- Rear guide of a tap switch that hangs in the oil under a transformer's cover. A flat slider runs along its front face.
- Datum: the middle of that front face; x runs along the rail.
- Slider: 560 mm long and 30 mm high, moving 31.4 mm each way, with 0.6 mm of play front to back. Three springs press it against the rail with 22 N each, at x = 0 and about ±260 mm.
- Four spacers, 11.8 mm across, butt against the front face at x = ±130 and ±345 mm, at mid-height. An M6 bolt passes through each. Behind the rail, the inner two bolts enter steel brackets and the outer two take nuts.
- Bare 10 kV stud heads lie 18 mm in front of the face, and the springs, which are live too, end 3 mm from it. Earthed metal must keep 25 mm from them.
- Room: x = ±407 mm, 50 mm below mid-height and 30 mm above.
- Oil up to 102 °C.
- 1,000 a year.

A steel rail is ruled out: bolted to earthed brackets, it would lie 3 mm from the live springs, where 25 mm are asked. Glass-epoxy laminate insulates, stays stiff in hot oil and comes as flat sheet. The rail is sawn from 10 mm sheet and drilled, and the sheet's own face serves as the slideway.

- **Section 30 × 10 mm.** The height matches the slider's, so its whole back is carried. Between the inner bolts, 260 mm apart, the middle spring's 22 N bow the rail by 22 × 260³ / (48 × 18,000 × 2,500) = 0.18 mm, well within the slider's 0.6 mm of play.
- **Length 714 mm.** The slider's ends reach x = ±311 mm, so they never run off. Beyond the outer bolts 12 mm remain, or 8.7 mm from the hole's edge to the rail's end.
- **Four 6.6 mm holes.** They give the M6 bolts 0.3 mm all round, enough to line up with spacers and brackets.

The part in OpenSCAD (millimetres):

```openscad
// Back rail.

$fn = 96;

clear_6 = 6.6;
rib_x = 130;  // the inner bolts, which enter the brackets
rail_l = 714;
rail_h = 30;
rail_t = 10;
rail_end_x = 345;
spacer_xs = [-rail_end_x, rail_end_x, -rib_x, rib_x];
eps = 0.01;

difference() {
    translate([-rail_l / 2, 0, -rail_h / 2])
        cube([rail_l, rail_t, rail_h]);
    for (x = spacer_xs)
        translate([x, rail_t + eps, 0])
            rotate([90, 0, 0])
                cylinder(d = clear_6, h = rail_t + 2 * eps);
}
```
